Under a centrifuge lid, something must keep a knob's stem from being drawn out, and must lift the lid off its sticky seal as the knob is unscrewed. The stem is 17.9 mm thick with a groove 17 mm across and 1.3 mm wide; the hole in the lid is 18.2 mm, and the lid's underside is flat to 31.8 mm across. The pull is up to about 160 N while the stem turns, spilt samples and 121 °C steam reach the place, and it must come off again for changing seals. The yearly need is 300.

The groove is that of a standard 18 mm shaft circlip, DIN 471, so the ring is bought, stamped from stainless spring steel 301 that stands the steam. It is 1.2 mm thick in the 1.3 mm groove.

The outline is eccentric: 2.4 mm wide at the back and narrowing towards the ends, so that it bends evenly when it is opened over the stem. At the back it reaches 10.9 mm radius, 1.8 mm past the edge of the lid's hole, so the hole cannot slip over it.

The ends, 3.6 mm apart, carry lugs with 2 mm holes for circlip pliers. They reach 12.4 mm radius, still on the lid's flat of 15.9 mm, so the ring bears flat as it turns.

The model, in build123d:

```python
"""Circlip."""

from math import sqrt
from build123d import *

CLIP_GROOVE_D = 17
CLIP_T = 1.2

inner, back, lug, lug_x = CLIP_GROOVE_D / 2, 2.4, 3.9, 3.8
with BuildPart() as clip:
    with BuildSketch():
        with Locations((0, 0.2 * back)):
            Circle(inner + 0.8 * back)
        Rectangle(2 * lug_x + 4, inner + lug, align=(Align.CENTER, Align.MAX))
        Circle(inner + lug, mode=Mode.INTERSECT)
        Circle(inner, mode=Mode.SUBTRACT)
        Rectangle(2 * lug_x - 4, inner + 2 * lug, align=(Align.CENTER, Align.MAX), mode=Mode.SUBTRACT)
        with Locations([(x, -sqrt((inner + lug / 2) ** 2 - x**2)) for x in (-lug_x, lug_x)]):
            Circle(1, mode=Mode.SUBTRACT)
    extrude(amount=CLIP_T)

result = clip.part
```
